Datum is the centre of a cage that carries a microphone, z along its axis. This part surrounds the cage and anchors two elastic loops, 3 mm cord that thins to 2.6. The cage has eight struts at 22.5° + 45° steps, outer radius 37.5; the loops leave them at z +21.8 and z −26.8. The cage must sway 5 mm freely.

A fork below holds the part on an M6 bolt, 98.5 mm from the datum and square to z. Its slot is 6.2 mm wide at the floor, 14 mm beyond the bolt; its cheeks are rounded to 11 mm about the bolt and clamp with about 390 N. Tilt is 90 degrees each way, at any angle.

A 5 to 6 mm cable, its plug already fitted, must be held in a slack loop between cage and fork. Knocks put 15 N on the centre, any way. Stay within 125 mm across. Indoors, 50,000 yearly.

One ABS moulding, parted through its middle, does all of this. The ring is 112 mm across, 4 mm thick and 13.5 mm deep. Four inward bays stop at radius 42.5, between struts, so the cage keeps over 10 mm. Each bay holds one hook per loop. A hook's stem fills one half of the depth and its lip the other, so the hooks need no slides, and the cord has over 4 mm behind the lip.

Two 6 mm slots, open to opposite edges of the neck, take the cable sideways; nibs narrow them to 4.8 mm. The web left beside the lower slot is the weak place: 15 N × 77 mm / 63 mm³ = 18 MPa, more at the slot's round end. It bears occasional knocks, not constant shaking.

The tongue is 6.2 mm thick with a 10 mm radius and a 6.3 mm hole. Slides form its faces without draft, so they clamp flat. The neck ends 12.5 mm from the bolt, clear of the cheeks.

The model, in FreeCAD:

```python
"""Frame. A ring with eight hooks, a neck and a tongue. The cable is looped out through one slot and back through the other."""

import math

import FreeCAD as App
import Part
from FreeCAD import Vector

DRAFT = 1
LEAST_DRAFT = 0.6
GATE_FLAT = 0.3  # sinks a gate's scar below a round face
FRAME_R, FRAME_WALL, FRAME_DEPTH = 56, 4, 13.5
FRAME_EDGE, FRAME_CORNER, BAY_CORNER = 0.4, 0.7, 1.5
BAY_AT, BAY_R, BAY_ANGLE = 62, 15.5, 45
HOOK_NEAR, HOOK_FAR = 2.7, 7.7  # a hook's sides, from the middle of its bay
LIP_NEAR, LIP_FAR = 51, 53.2  # underside of its lip, from the ring's axis
NECK_W, NECK_END = 21, 86
NECK_NOTCH_W, NECK_NOTCH_R = 11.4, 56.7
CABLE_SLOT_W, CABLE_SLOT_PAST, CABLE_SLOTS = 6, 5.2, (65.3, 77.2)
NIB_R, NIB_T, NIB_AT, NIB_GAP = 3, 1.2, 6, 4.8  # a nib in the roof of each slot keeps a cable of 5 to 6 in its end
NECK_CORES = [(-7.6, -59.4), (7.6, -58.8), (-7.2, -70.6), (7.2, -71.8), (7.2, -82.6), (0, -83.8)]
NECK_CORE_D = 2
PIVOT_DROP, PIVOT_D = 98.5, 6.3
TONGUE_T, TONGUE_R, TONGUE_CORNER, TONGUE_ROOT = 6.2, 10, 4, 1.2

ORIGIN = Vector(0, 0, 0)
X, Y, Z = Vector(1, 0, 0), Vector(0, 1, 0), Vector(0, 0, 1)


def belt(circles, inset):
    """A closed wire around circles (x, y, radius), moved in by the inset. It passes those of negative radius clockwise."""
    circles = [(x, y, r - inset) for x, y, r in circles]
    headings = []  # in which the wire leaves each circle
    for (x0, y0, r0), (x1, y1, r1) in zip(circles, circles[1:] + circles[:1]):
        square = (x1 - x0) ** 2 + (y1 - y0) ** 2 - (r1 - r0) ** 2
        length = math.sqrt(square) if square > 1e-6 else 0  # circles that touch need no line between them
        headings.append(math.atan2(y1 - y0, x1 - x0) - math.atan2(r1 - r0, length))
    arcs = []
    for i, (x, y, r) in enumerate(circles):
        start, end = headings[i - 1], headings[i]
        if r > 0:
            turn = (end - start) % (2 * math.pi)
        else:
            turn = -((start - end) % (2 * math.pi))
        arcs.append([Vector(x + r * math.sin(a), y - r * math.cos(a), 0) for a in (start, start + turn / 2, end)])
    edges = []
    for i, arc in enumerate(arcs):
        last = arcs[i - 1][2]
        if last.distanceToPoint(arc[0]) > 1e-4:
            edges.append(Part.LineSegment(last, arc[0]).toShape())
        edges.append(Part.Arc(*arc).toShape())
    return Part.Wire(edges)


def ring_circles(ring_r, bay_r, corner):
    """The circles of a ring with four bays, from one side of the neck around to the other."""
    reach = ring_r - corner
    spread = math.acos((reach**2 + BAY_AT**2 - (bay_r + corner) ** 2) / (2 * reach * BAY_AT))
    circles = [(0, 0, ring_r)]
    for i in range(4):
        angle = math.radians(BAY_ANGLE + 90 * (i - 1))
        circles += [
            (reach * math.cos(angle - spread), reach * math.sin(angle - spread), corner),
            (BAY_AT * math.cos(angle), BAY_AT * math.sin(angle), -bay_r),
            (reach * math.cos(angle + spread), reach * math.sin(angle + spread), corner),
            (0, 0, ring_r),
        ]
    return circles


def drafted(profile):
    """A prism from the parting up, between a profile and the same profile moved in by the draft."""
    height = FRAME_DEPTH / 2
    base = profile(0)
    top = profile(height * math.tan(math.radians(DRAFT))).translated(Vector(0, 0, height))
    faces = [Part.Face(base), Part.Face(top)]
    for low, high in zip(base.Edges, top.Edges):
        a, b = [low.valueAt(p) for p in (low.FirstParameter, low.LastParameter)]
        d, c = [high.valueAt(p) for p in (high.FirstParameter, high.LastParameter)]
        if isinstance(low.Curve, Part.Circle):
            turn = math.degrees(low.LastParameter - low.FirstParameter)
            faces.append(Part.LineSegment(a, d).toShape().revolve(low.Curve.Center, low.Curve.Axis, turn))
        else:
            faces.append(Part.Face(Part.makePolygon([a, b, c, d, a])))
    return Part.makeSolid(Part.makeShell(faces))


def hooks(side, near, far):
    """Four hooks, one in each bay: side 1 are the front cord's, -1 the rear cord's."""

    def corner(start, end, move, y):
        slope = (end - start) / (HOOK_FAR - HOOK_NEAR)
        return Vector(start + slope * (y - HOOK_NEAR) + move * math.hypot(1, slope), -side * y, 0)

    def profile(inset):
        low, high = HOOK_NEAR + inset, HOOK_FAR - inset
        corners = [
            corner(near, far, inset, low),
            corner(near, far, inset, high),
            corner(FRAME_R, FRAME_R - 0.3, -inset, high),
            corner(FRAME_R, FRAME_R - 0.3, -inset, low),
        ][::side]
        return Part.makePolygon(corners + corners[:1])

    hook = drafted(profile)
    mirrored = hook.mirror(ORIGIN, Y)
    return [
        hook.rotated(ORIGIN, Z, BAY_ANGLE),
        hook.rotated(ORIGIN, Z, BAY_ANGLE + 180),
        mirrored.rotated(ORIGIN, Z, -BAY_ANGLE),
        mirrored.rotated(ORIGIN, Z, 180 - BAY_ANGLE),
    ]


def window(inset):
    """The opening in the ring, which grows as the frame's walls are moved in."""
    ring_r = FRAME_R - FRAME_WALL
    mouth_x = NECK_NOTCH_W / 2 + FRAME_CORNER
    mouth_y = -math.sqrt((ring_r + FRAME_CORNER) ** 2 - mouth_x**2)
    end_x = NECK_NOTCH_W / 2 - FRAME_CORNER
    end_y = -math.sqrt((NECK_NOTCH_R - FRAME_CORNER) ** 2 - end_x**2)
    notch = [
        (-mouth_x, mouth_y, -FRAME_CORNER),
        (-end_x, end_y, FRAME_CORNER),
        (0, 0, NECK_NOTCH_R),
        (end_x, end_y, FRAME_CORNER),
        (mouth_x, mouth_y, -FRAME_CORNER),
    ]
    return belt(ring_circles(ring_r, BAY_R + FRAME_WALL, FRAME_CORNER) + notch, -inset)


def outline(inset):
    """The outside of the ring and neck, with the cable's slots."""
    root_x = NECK_W / 2 + FRAME_CORNER
    root_y = -math.sqrt((FRAME_R + FRAME_CORNER) ** 2 - root_x**2)
    corner_x = NECK_W / 2 - FRAME_CORNER
    corner_y = -NECK_END + FRAME_CORNER
    slot_x = CABLE_SLOT_PAST - CABLE_SLOT_W / 2
    mouth = CABLE_SLOT_W / 2 + FRAME_CORNER
    right, left = CABLE_SLOTS
    neck = [
        (-root_x, root_y, -FRAME_CORNER),
        (-corner_x, -left + mouth, FRAME_CORNER),
        (slot_x, -left, -CABLE_SLOT_W / 2),
        (-corner_x, -left - mouth, FRAME_CORNER),
        (-corner_x, corner_y, FRAME_CORNER),
        (corner_x, corner_y, FRAME_CORNER),
        (corner_x, -right - mouth, FRAME_CORNER),
        (-slot_x, -right, -CABLE_SLOT_W / 2),
        (corner_x, -right + mouth, FRAME_CORNER),
        (root_x, root_y, -FRAME_CORNER),
    ]
    return belt(ring_circles(FRAME_R, BAY_R, BAY_CORNER) + neck, inset)


root = BAY_AT - BAY_R - 1
ring = drafted(outline).cut(drafted(window))
# a hook's stem is on one side of the parting, its lip on the other
front, rear = [
    ring.multiFuse(hooks(side, root, root) + hooks(-side, LIP_NEAR, LIP_FAR)).removeSplitter() for side in (1, -1)
]
frame = front.fuse(rear.mirror(ORIGIN, Z)).removeSplitter()
frame = frame.makeFillet(
    FRAME_EDGE, [e for e in frame.Edges if abs(abs(e.CenterOfMass.z) - FRAME_DEPTH / 2) < 1e-4]
)

# the neck's bars stay solid, its knots are cored
core_depth = FRAME_DEPTH - FRAME_WALL
core = Part.makeCone(
    NECK_CORE_D / 2, NECK_CORE_D / 2 - core_depth * math.tan(math.radians(LEAST_DRAFT)), core_depth
)
for x, y in NECK_CORES:
    frame = frame.cut(core.translated(Vector(x, y, -FRAME_DEPTH / 2)))

nibs = [
    Part.makeCylinder(
        NIB_R,
        NIB_T,
        Vector(side * (NIB_AT - CABLE_SLOT_PAST), NIB_GAP + NIB_R - CABLE_SLOT_W / 2 - drop, -NIB_T / 2),
    )
    for side, drop in zip((1, -1), CABLE_SLOTS)
]
frame = frame.multiFuse(nibs)

# fillets at the tongue's root
root_w, root_depth = TONGUE_T + 2 * TONGUE_ROOT, FRAME_DEPTH / 2 - TONGUE_ROOT
tongue_root = Part.makeBox(
    root_w, 2 * TONGUE_ROOT, 2 * root_depth, Vector(-root_w / 2, -NECK_END - TONGUE_ROOT, -root_depth)
)
for side in (1, -1):
    tongue_root = tongue_root.cut(
        Part.makeCylinder(
            TONGUE_ROOT, 2 * root_depth, Vector(side * root_w / 2, -NECK_END - TONGUE_ROOT, -root_depth)
        )
    )

pivot = Vector(-TONGUE_T / 2, -PIVOT_DROP, 0)
tongue = Part.makeBox(
    TONGUE_T, PIVOT_DROP - NECK_END + 0.5, 2 * TONGUE_R, Vector(-TONGUE_T / 2, -PIVOT_DROP, -TONGUE_R)
)
tongue = tongue.makeFillet(
    TONGUE_CORNER,
    [e for e in tongue.Edges if e.CenterOfMass.y > -NECK_END and abs(e.CenterOfMass.z) > TONGUE_R / 2],
)
tongue = tongue.fuse(Part.makeCylinder(TONGUE_R, TONGUE_T, pivot, X))
tongue = tongue.cut(Part.makeCylinder(PIVOT_D / 2, 2 * TONGUE_T, Vector(-TONGUE_T, -PIVOT_DROP, 0), X))
tongue = tongue.cut(
    Part.makeBox(
        2 * TONGUE_R,
        TONGUE_R,
        2 * TONGUE_R,
        Vector(-TONGUE_R, -(PIVOT_DROP + TONGUE_R - GATE_FLAT) - TONGUE_R, -TONGUE_R),
    )
).removeSplitter()

result = frame.fuse(tongue_root).fuse(tongue).removeSplitter()
Part.show(result)
```
